- Needed: 2,000 a year, for the edge of a data glove's electronics housing.
- Job: a narrow key that works its switch wherever along its length a finger presses.
- Datum: centre of the cover's opening, on the outer face; depth along the press.
- Opening: 3.2 × 15.4 mm, corner radius 1.4 mm, in a cover 1.7 mm thick that falls by 24° across the opening, away from the hand's middle, and by 3.6° along it, toward the wrist.
- Pockets under the cover at both ends: 2 mm wide, 1.1 mm past the edge, cover 1.15 mm thick there.
- Switch plunger: top at depth 6.1 mm, 0.3 mm off centre toward the hand's middle; 3 N, 0.2 mm of travel.
- On that same side the opening's wall continues down as a guide, 4 mm long, to depth 5.3 mm.
- Load: 20 N, also at one end.
- Fitted from inside; painted like the cover.

The key is long and its switch sits near the middle, so bending and rolling decide the shape. I mould it in ABS, parted under the cap.

The cap is 2.8 × 15 mm with 0.2 mm of clearance, 0.5 mm proud and 1.6 mm thick. Alone it would be limp, so a keel 1.4 mm wide runs beneath it, deepest over the middle 11 mm. A press of 20 N at one end gives 20 × 7.5 = 150 N·mm at the post. Cap and keel together have a section modulus of about 4.4 mm³, so the stress is about 34 MPa, below yield but without a large margin.

The keel is 17 mm long. Its ends reach 1 mm past the cap into the pockets and keep the key in, with 0.25 mm of play so that the switch isn't held down. A press of 20 N at one end lifts the other until it bears on the cover. With a top parallel to the cover above it, it would bear at its tip, 8.5 mm from the post, with 150 / 8.5 = 17.6 N. That tip stands 1 mm out from a root of 1.4 × 1.2 mm, whose section modulus is 0.336 mm³, so the stress there would be about 52 MPa, over ABS's yield of about 45 MPa. So the tops of both ends fall away from the cover by 0.1 mm, over the 0.8 mm from the opening's edge to their tips. That is about 7°, while the play and the switch's travel let the key tilt by (0.25 + 0.2) / 7.7, only about 3°. The ends therefore bear at the opening's edge, at most 0.4 mm from the root when the key has slid through its clearance, with 150 / 7.9 = 19 N, and the stress is about 23 MPa.

A post, 2 mm at its root, reaches the plunger. It runs close beside the guide, which stops the narrow key from rolling off its switch.

CAD program (CadQuery, mm):

```python
"""Side key. Its ears are the ends of a keel, which bears a finger on either end of the key.

Drawn in the housing's axes: x toward the hand's middle, y toward the fingers, z outward, against the press. The brief's datum
lies at (-35.2, -11.5, -10.97). Depths count from the cover's main top, carried on over the key, 1.7 above the outer face there.
"""

import math
import cadquery as cq

CREST, CREST_TAPER, FACET = 16, 8, 24  # half width of the flat top at the front, its taper, and the fall of the side facets
COVER_WALL = 1.7
SIDE_KEY = ((-35.2, -11.5), 2.8, 15, 1.2)
KEY_EDGE = 0.4  # radius round the top of a key
KEY_UNDER = 2.8
EAR_TOP = 3.1
KEY_POST = 2
SIDE_KEY_EAR = 1.4
EAR_REACH = 1
PLAY = 0.2  # between the key and the edge of its opening
EAR_FALL = 0.1  # how far an ear's top falls away from the cover, from the opening's edge to its tip
KEEL = ((SIDE_KEY[2] + 2 * EAR_REACH, 4.3), (11, 5.2))  # under the side key: length and depth of its two steps
WALL, DRAFT = 1.2, 1
BOTTOM = -20.7
FLOOR = BOTTOM + WALL
BOARD_THICK = 0.8
KEY_BOARD_TOP = FLOOR + BOARD_THICK
SWITCH = (-34.9, -11.5)
SWITCH_HIGH = 1.6


def tan(angle):
    return math.tan(math.radians(angle))


def roof_z(x, y, drop=0.0):
    return (CREST + y * tan(CREST_TAPER) - abs(x)) * tan(FACET) - drop


def facet(drop=0.0):
    """The cover's side facet over the key, lowered by drop."""
    return cq.Plane(origin=(-CREST, 0, -drop), normal=(-tan(FACET), -tan(CREST_TAPER) * tan(FACET), 1))


def roof(drop):
    """All that lies under the facet, lowered by drop."""
    return cq.Workplane(facet(drop)).rect(150, 150).extrude(-50)


def post(at, d, z0, z1, draft=DRAFT):
    """A round boss, d across at z0, that narrows down to z1."""
    high = z0 - z1
    return cq.Workplane(
        obj=cq.Solid.makeCone(d / 2, d / 2 - high * tan(draft), high, cq.Vector(*at, z0), cq.Vector(0, 0, -1))
    )


def opening(key, more=0.0):
    """An upright prism over a key's outline."""
    at, width, length, radius = key
    return (
        cq.Workplane("XY", origin=(*at, -25))
        .rect(width + 2 * more, length + 2 * more)
        .extrude(26)
        .edges("|Z")
        .fillet(radius + more)
    )


def layer(prism, top, under):
    """What lies within a prism between two levels of the roof."""
    return prism.intersect(roof(top)).cut(roof(under))


def key_cap(key, proud, under, switch):
    """A cap with a post for its switch; under are the prisms of what it carries below, each with its depth."""
    cap = (
        layer(opening(key), COVER_WALL - proud, KEY_UNDER)
        .faces(cq.selectors.DirectionSelector(facet().zDir))
        .edges()
        .fillet(KEY_EDGE)
    )
    for prism, deep in under:
        cap = cap.union(layer(prism, EAR_TOP, deep))
        cap = cap.union(layer(prism.intersect(opening(key, -0.05)), KEY_UNDER - 0.2, EAR_TOP + 0.5))
    return cap.union(post(switch, KEY_POST, roof_z(*switch, KEY_UNDER - 0.7), KEY_BOARD_TOP + SWITCH_HIGH))


def ear_slopes():
    """What is cut off the ears' tops, so that a lifted end bears at the opening's edge, close to its root, and not at its tip."""
    (x, y), width, length = SIDE_KEY[:3]
    wedges = []
    for way in (-1, 1):
        corners = [(x - width / 2, y + way * (length / 2 + PLAY + share * (EAR_REACH - PLAY)), EAR_TOP + fall * EAR_FALL)
                   for share, fall in ((-0.1, -0.1), (1.5, 1.5), (1.5, -1))]
        outline = cq.Wire.makePolygon([cq.Vector(*corner[:2], roof_z(*corner)) for corner in corners], close=True)
        wedges.append(cq.Solid.extrudeLinear(cq.Face.makeFromWires(outline), cq.Vector(width, 0, width * tan(FACET))))
    return wedges


keel = [(opening((SIDE_KEY[0], SIDE_KEY_EAR, length, 0.5)), deep) for length, deep in KEEL]

side_key = key_cap(SIDE_KEY, 0.5, keel, SWITCH)
for wedge in ear_slopes():
    side_key = side_key.cut(cq.Workplane(obj=wedge))

result = side_key
```
